A rack of electronics weighing about 3 kg slides in and out of an aluminium tube of 260 mm bore. The O-rings of the end caps seal on that same bore, so metal must never scrape it.

- Design the support that carries one end of the rack on the bore.
- The rack's two lower bars are 10 mm square. Their centres are 85 to each side of the tube's axis and 50 below it.
- Each bar has an M3 thread, open from below.
- A leak probe, 24 wide, 12 high and 6 thick, is to be glued on so that its tip hangs 1.5 above the lowest point of the bore.
- The support has to pass the tube's edges without catching. For 23 at each end the tube is bored to 262, and a 15° cone leads from there into the 260.
- Indoor air, perhaps a little water at the bottom.
- Four a year.

Nylon slides on aluminium without marking it. For four curved pieces a year, sintered PA12 needs no tool.

The piece is a bridge 12 thick, below the two bars. Each bar sits in a notch 10.4 wide and 5 deep, and an M3 screw comes up through a 4 mm floor from a 6.4 mm recess.

Between the bars the bridge is an arc from radius 116 to 125, so it stays off the bore. Only two feet touch, each 12 wide, at 35° on either side of the bottom. They centre the rack and leave the lowest line free for the probe, which is glued to the side of the arc that enters the tube last. In the wider mouth the support sits 1.2 lower, so the tip of a leading probe would hang only 0.3 above the level of the bore's lowest point. At the probe's corners the bore is 0.6 higher than there, and they would strike the cone. The feet end at radius 129.7, which gives 0.3 of play. Both their edges have 3 mm chamfers, so they ride over the tube's steps in either direction.

The model, in CadQuery:

```python
"""Rack skid."""

import cadquery as cq

CLEAR = {3: 3.4, 4: 4.5, 5: 5.5, 6: 6.6, 8: 9}
TUBE_BORE = 260
RAIL = 10
RAIL_X = 85
RAIL_LEVELS = (-50, 30)
SKID_T = 12
SKID_R = (116, 125)
SKID_PLAY = 0.3
SKID_FOOT = 12
SKID_ANGLES = (235, 305)
SKID_FLOOR = 4
SIDES = (-1, 1)  # the bars on either side of the tube's axis


def make_rack_skid():
    """Its two nylon feet carry the rack along the bore, so that no metal touches the seal lands; it holds a leak probe over the bilge."""
    (inner, outer), level, d = SKID_R, RAIL_LEVELS[0], TUBE_BORE - 2 * SKID_PLAY
    base = cq.Workplane("XY", origin=(0, 0, -SKID_T / 2))

    below = base.center(0, level - outer / 2).rect(2 * outer, outer).extrude(SKID_T)
    window = (
        base.circle(inner).extrude(SKID_T)
        .intersect(base.rect(2 * (RAIL_X - RAIL), 2 * outer).extrude(SKID_T))
    )

    foot = d / 2 - inner
    first, last = SKID_ANGLES
    feet = (
        base.polarArray(inner + 1 + foot / 2, first, last - first, 2)
        .rect(foot, SKID_FOOT)
        .extrude(SKID_T)
        .intersect(base.circle(d / 2).extrude(SKID_T).faces("|Z").edges().chamfer(3))
    )

    rails = (
        base.pushPoints([(s * RAIL_X, level) for s in SIDES])
        .rect(RAIL + 0.4, RAIL)
        .extrude(SKID_T)
    )

    screws = [(s * RAIL_X, 0) for s in SIDES]
    seat = level - RAIL / 2
    holes = (
        cq.Workplane("XZ", origin=(0, seat, 0))
        .pushPoints(screws)
        .circle(CLEAR[3] / 2)
        .extrude(SKID_FLOOR + 1)
    )
    heads = (
        cq.Workplane("XZ", origin=(0, seat - SKID_FLOOR, 0))
        .pushPoints(screws)
        .circle(3.2)
        .extrude(outer / 2)
    )

    return (
        base.circle(outer).extrude(SKID_T)
        .intersect(below)
        .cut(window)
        .union(feet)
        .cut(rails)
        .cut(holes)
        .cut(heads)
    )


result = make_rack_skid()
```
